The main brush roller of a floor sweeper is two half shells, 300 mm long with a 20 mm bore, that must come off while their shaft stays in its bearings. From the shaft's middle, M5 screws enter at 110 mm to each side, from both halves, and end 2 mm short of the axis; two bearings of 15 mm bore and 11 mm width have their inner faces at 165 mm, and on one end a belt pulley of 15 mm bore spans 181 to 201 mm, with an M5 set screw at 191, square to the shell screws. It turns at 750 rpm with up to 4.5 N m and about 200 N of belt pull, in dust, 200 a year.

Every seat here is round and on one axis, so I turn the shaft from C45 and zinc it. The middle is 20 mm to fill the shells' bore; it drops to 15 mm at 165 on both sides, and those 2.5 mm shoulders locate the bearings. One end stops 2 mm past its bearing, the other runs on to 201 for the pulley.

Two M5 holes go right through at 110. Screws from opposite shells share each hole: both get 8 mm of thread and their tips stay 4 mm apart. A flat 15 mm long, 6.5 mm from the axis, takes the set screw, so torque doesn't rest on friction alone.

The belt pulls 20.5 mm outside the bearing's centre: 200 × 20.5 / 331 = 12 MPa. The seats set the diameters, not strength.

The part in build123d (millimetres):

```python
"""Roller shaft."""

from build123d import *

SIDES = (1, -1)
CUT = Mode.SUBTRACT
UNDER = (Align.CENTER, Align.CENTER, Align.MAX)
AFT = (0, 1, 0)
LEAD_IN = 0.5
B6202 = (15, 35, 11, 21.4)
CORE_SCREW = 110
SHAFT_D = 20
SHAFT_FLAT = 6.5
SHAFT_FLAT_L = 15
SHOULDER_X = 165
PULLEY_X = 181
PULLEY_W = 20


def axial(point, way, across=None):
    """A place whose z axis points that way."""
    return Plane(origin=point, x_dir=across, z_dir=way).location


def chamfered(profile):
    """A half section as radius and z; a third number chamfers that corner."""
    points = []
    for k, (r, z, *size) in enumerate(profile):
        beside = [Vector(profile[(k + step) % len(profile)][:2]) - Vector(r, z) for step in (-1, 1)]
        points += [(r + way.X * size[0] / way.length, z + way.Y * size[0] / way.length) for way in beside] if size else [(r, z)]
    return points


def turned(profile):
    """A body of revolution about z."""
    with BuildPart() as body:
        with BuildSketch(Plane.XZ):
            Polygon(*chamfered(profile), align=None)
        revolve(axis=Axis.Z)
    return body.part


def bores(places, diameter, depth):
    """Round holes into the piece in hand, against the z axis of each place."""
    with Locations(*places):
        Cylinder(diameter / 2, depth, align=UNDER, mode=CUT)


SHAFT_END = PULLEY_X + PULLEY_W
BEARING_END = SHOULDER_X + B6202[2]
SHAFT_PROFILE = [(0, -BEARING_END - 2), (B6202[0] / 2, -BEARING_END - 2, 1), (B6202[0] / 2, -SHOULDER_X), (SHAFT_D / 2, -SHOULDER_X, LEAD_IN), (SHAFT_D / 2, SHOULDER_X, LEAD_IN), (B6202[0] / 2, SHOULDER_X), (B6202[0] / 2, SHAFT_END, 1), (0, SHAFT_END)]
CORE_SCREWS = [axial((0, SHAFT_D / 2 + 8, s * CORE_SCREW), AFT) for s in SIDES]

with BuildPart() as shaft:
    add(turned(SHAFT_PROFILE))
    with Locations((SHAFT_FLAT, 0, SHAFT_END - SHAFT_FLAT_L)):
        Box(5, 20, 20, align=(Align.MIN, Align.CENTER, Align.MIN), mode=CUT)
    bores(CORE_SCREWS, 5, 2 * SHAFT_D)  # M5

result = shaft.part
```
